- Fixed arm that carries a chain tensioner clear of the gears on a cable stripper.
- Datum: outer face of a 25 thick steel side plate, which has an M16 through thread for it. Slots with sliding bearing blocks flank the thread, the nearer one 13.4 from its axis.
- Gear teeth turn all round, up to 32.5 from the plate, their tips no nearer than 15.5 to the post's axis, and the gears' hubs reach 44.5 from the plate.
- The tensioner's body sits on the post's end under an M10 x 55 bolt, which passes through 39 of it.
- The chain runs 64 from the plate. When the machine reverses it presses the tensioner sideways with 3.2 kN, or 4.1 kN once the chain is worn. A stall in reverse brings 2.2 times as much.
- The post must come out with a spanner when blades are changed.
- Oil and dust; 500 a year.

This is a short cantilever: 4.1 kN x 64 mm = 262 N m at the plate. The gears allow 15.5 mm of radius, so I take a 28 mm post with 1.5 mm to spare. Its shoulder, 13.5 mm in radius inside the chamfer, then fills the plate as far as the nearer slot, so the post can't be thicker. At 47 long it ends just past the gears' hubs.

The joint must not open under that moment. Tightened to 170 N m, the M16 stud pulls with about 59 kN. Its shoulder, 27 mm across inside the chamfer, then lifts at 59 x 27 / 8 x (1 + 16² / 27²) = 269 N m. The margin over a worn chain is small, and a stall in reverse would exceed it. However brief it is, a stall brings 262 x 2.2 = 576 N m, and the joint gapes on one side. The post doesn't tip right over, which would take 59 x 13.5 = 797 N m, but the plate may be crushed under the shoulder's edge, and the stud then loses pull. So after any stall in reverse the post must be tightened to 170 N m again, and the machine's manual must say so.

That preload puts 59,000 / 133 = 445 N/mm² in the 13 mm thread relief, so the post is turned from 42CrMo4 and not from plain steel. The stud is 24 long, which keeps it inside the plate. Two flats 24 apart take the spanner, and the end has an M10 thread in a 24 mm deep hole.

The model, in FreeCAD:

```python
"""Tensioner post. It is screwed into the side plate, on whose outer face its shoulder bears at z = 0."""

import math

import FreeCAD as App
import Part
from FreeCAD import Vector

SMALL_CHAMFER = 0.5
BLIND_HOLES = {6: 13, 8: 17, 10: 24}
RELIEF_R = 1
TENSIONER_POST_D, TENSIONER_POST_L, TENSIONER_FLATS, TENSIONER_FLAT_L = 28, 47, 24, 12
TENSIONER_STUD_D, TENSIONER_STUD, STUD_RELIEF_D, STUD_RELIEF_W, STUD_CHAMFER = 16, 24, 13, 5, 1.5  # M16, drawn up to 170 N m

post_r = TENSIONER_POST_D / 2
stud_r = TENSIONER_STUD_D / 2
relief_r = STUD_RELIEF_D / 2
arc_x = relief_r + RELIEF_R  # centre of the relief's corner radii
arc_mid = RELIEF_R * math.sqrt(0.5)

# Half section, from the top of the relief round to its bottom
outline = Part.makePolygon([
    Vector(arc_x, 0, 0),
    Vector(post_r - SMALL_CHAMFER, 0, 0),
    Vector(post_r, 0, SMALL_CHAMFER),
    Vector(post_r, 0, TENSIONER_POST_L - SMALL_CHAMFER),
    Vector(post_r - SMALL_CHAMFER, 0, TENSIONER_POST_L),
    Vector(0, 0, TENSIONER_POST_L),
    Vector(0, 0, -TENSIONER_STUD),
    Vector(stud_r - STUD_CHAMFER, 0, -TENSIONER_STUD),
    Vector(stud_r, 0, -TENSIONER_STUD + STUD_CHAMFER),
    Vector(stud_r, 0, -STUD_RELIEF_W),
    Vector(arc_x, 0, -STUD_RELIEF_W),
])
relief = [
    Part.Arc(
        Vector(arc_x, 0, -STUD_RELIEF_W),
        Vector(arc_x - arc_mid, 0, -STUD_RELIEF_W + RELIEF_R - arc_mid),
        Vector(relief_r, 0, -STUD_RELIEF_W + RELIEF_R),
    ).toShape(),
    Part.LineSegment(
        Vector(relief_r, 0, -STUD_RELIEF_W + RELIEF_R),
        Vector(relief_r, 0, -RELIEF_R),
    ).toShape(),
    Part.Arc(
        Vector(relief_r, 0, -RELIEF_R),
        Vector(arc_x - arc_mid, 0, -RELIEF_R + arc_mid),
        Vector(arc_x, 0, 0),
    ).toShape(),
]
half = Part.Face(Part.Wire(outline.Edges + relief))
post = half.revolve(Vector(0, 0, 0), Vector(0, 0, 1), 360)

hole = Part.makeCylinder(5, BLIND_HOLES[10], Vector(0, 0, TENSIONER_POST_L - BLIND_HOLES[10]))  # M10
post = post.cut(hole)

for y in (TENSIONER_FLATS / 2, -TENSIONER_FLATS / 2 - TENSIONER_POST_D):
    post = post.cut(Part.makeBox(
        TENSIONER_POST_D, TENSIONER_POST_D, TENSIONER_FLAT_L,
        Vector(-post_r, y, TENSIONER_POST_L - TENSIONER_FLAT_L),
    ))

result = post
Part.show(result)
```
